A robot's wrist turns its tool drive through a right angle with two equal mitre gears. Each gear needs a short shaft. Distances count from the point where the two axes cross.

- Mitre gear: 8 mm bore, from 12.8 to 27.5, then a 0.5 shim; M4 set screw at 24.
- Two ball bearings, 10 mm bore, at 30 to 36 and 53 to 59.
- Outer end, first position: a belt pulley, 10 bore, up to 73, M3 set screw at 69. Between bearing and pulley a lip seal, 10 × 17 × 3, runs on the shaft at 59.2 to 62.2 and keeps the grease from the belt.
- Outer end, second position: a reducer's wave generator, 10 bore, 59 to 73, with a driving flat from 66; it must not creep off outward.
- Torque up to about 0.7 N·m, reversing; speed up to 4,500 rpm.
- 800 a year; one design for both positions is preferred.

A torque of 0.7 N·m twists an 8 mm shaft with only 16 × 700 / (π × 8³) = 7 MPa, so the bores it enters set its diameters. What matters is true running and a firm hold. It is turned from quenched and tempered 42CrMo4, with ground seats.

A 13 mm collar, 2 wide, separates gear and bearings. The shim lies against one side and sets the mesh; the inner bearing lies against the other. The gear's seat is 8.016 for a press fit, with a flat for its set screw. A grinding wheel cannot leave a sharp corner between seat and collar; and the shim, with only 0.04 of play on each side of its seat, would ride up on any radius there. So each seat has a relief groove beside the collar, 1 wide and 0.2 deep: 7.6 across at 27 to 28, and 9.6 across at 30 to 31. In the narrower one the torque makes 8 MPa.

The outer end is a plain 10 mm seat up to 75. One flat from 64 outward, 1.8 clear of the seal, serves the pulley's set screw as well as the wave generator. A groove, 9.6 across, just beyond 73 takes a circlip that holds the wave generator. On the pulley's shaft it stays empty, which costs less than keeping two kinds of shaft.

The model, in build123d:

```python
"""Bevel shaft."""

from build123d import *

LEAD_IN = 0.5
SMALL_SEAT = 0.004
TIGHT = 0.016


def outline(points, plane=Plane.XY):
    """A closed sketch through corners (a, b) or (a, b, radius)."""
    turn = sum(p[0] * q[1] - q[0] * p[1] for p, q in zip(points, [*points[1:], points[0]]))
    with BuildSketch(plane) as sketch:
        Polygon(*[p[:2] for p in (points if turn > 0 else points[::-1])], align=None)
        for a, b, radius in (p for p in points if len(p) == 3):
            fillet(sketch.vertices().sort_by_distance((a, b, 0))[0], radius)
    return sketch.sketch


def spin(profile, at=Plane.XY, mode=Mode.ADD):
    """Revolves corners (diameter, height) or (diameter, height, radius) about the normal of a plane."""
    half = outline([(p[0] / 2, *p[1:]) for p in profile], Plane(at.origin, at.x_dir, -at.y_dir))
    revolve(half, Axis(at.origin, at.z_dir), mode=mode)


def block(x0, x1, y0, y1, z0, z1, mode=Mode.ADD):
    with Locations((x0, y0, z0)):
        Box(x1 - x0, y1 - y0, z1 - z0, align=Align.MIN, mode=mode)


SHAFT_D = 10
SHAFT_FLAT = 4.5
INNER_BEARING = 30
PULLEY_FOOT = 59
PULLEY_LENGTH = 14
CIRCLIP_T = 1
SHAFT_END = PULLEY_FOOT + PULLEY_LENGTH
BEVEL_SHAFT_END = SHAFT_END + 2
SHAFT_CLIP_D = 9.6
TWIST_GROOVE = (SHAFT_CLIP_D, SHAFT_END - 0.1, SHAFT_END + CIRCLIP_T)
GEAR_BORE = 8
GEAR_FRONT = 12.8
GEAR_SEAT = 28
GEAR_FLAT = (GEAR_FRONT, GEAR_SEAT - 1.5, GEAR_BORE / 2 - 0.5)
# The grinding wheel runs out into these beside the collar, so that no radius holds the shim or the bearing off it
GEAR_RELIEF = (GEAR_BORE - 0.4, GEAR_SEAT - 1, GEAR_SEAT)
BEARING_RELIEF = (SHAFT_D - 0.4, INNER_BEARING, INNER_BEARING + 1)
BEVEL_SHAFT_OUTSIDE = [(GEAR_BORE - 1, GEAR_FRONT), (GEAR_BORE + TIGHT, GEAR_FRONT + LEAD_IN), (GEAR_BORE + TIGHT, GEAR_SEAT), (13, GEAR_SEAT), (13, INNER_BEARING),
                       (SHAFT_D + SMALL_SEAT, INNER_BEARING), (SHAFT_D + SMALL_SEAT, BEVEL_SHAFT_END - LEAD_IN), (SHAFT_D - 1, BEVEL_SHAFT_END)]
PULLEY_FLAT = (64, SHAFT_END)
BEVEL_FLAT = (PULLEY_FLAT[0], BEVEL_SHAFT_END)


def turn(outside, inside=()):
    """Revolves the section between an outer and an inner row of corners."""
    low, high = outside[0][1], outside[-1][1]
    inside = list(inside) or [(0, low)]
    spin([*outside, *([(0, high)] if inside[-1][0] == 0 else []), *inside[::-1]])


def flat(z0, z1, height=SHAFT_FLAT):
    block(height, SHAFT_D, -SHAFT_D, SHAFT_D, z0, z1, Mode.SUBTRACT)


def shaft_groove(d, z0, z1):
    spin([(d, z0), (2 * d, z0), (2 * d, z1), (d, z1)], mode=Mode.SUBTRACT)


with BuildPart() as part:
    turn(BEVEL_SHAFT_OUTSIDE)
    shaft_groove(*TWIST_GROOVE)
    shaft_groove(*GEAR_RELIEF)
    shaft_groove(*BEARING_RELIEF)
    flat(*GEAR_FLAT)
    flat(*BEVEL_FLAT)

result = part.part
```
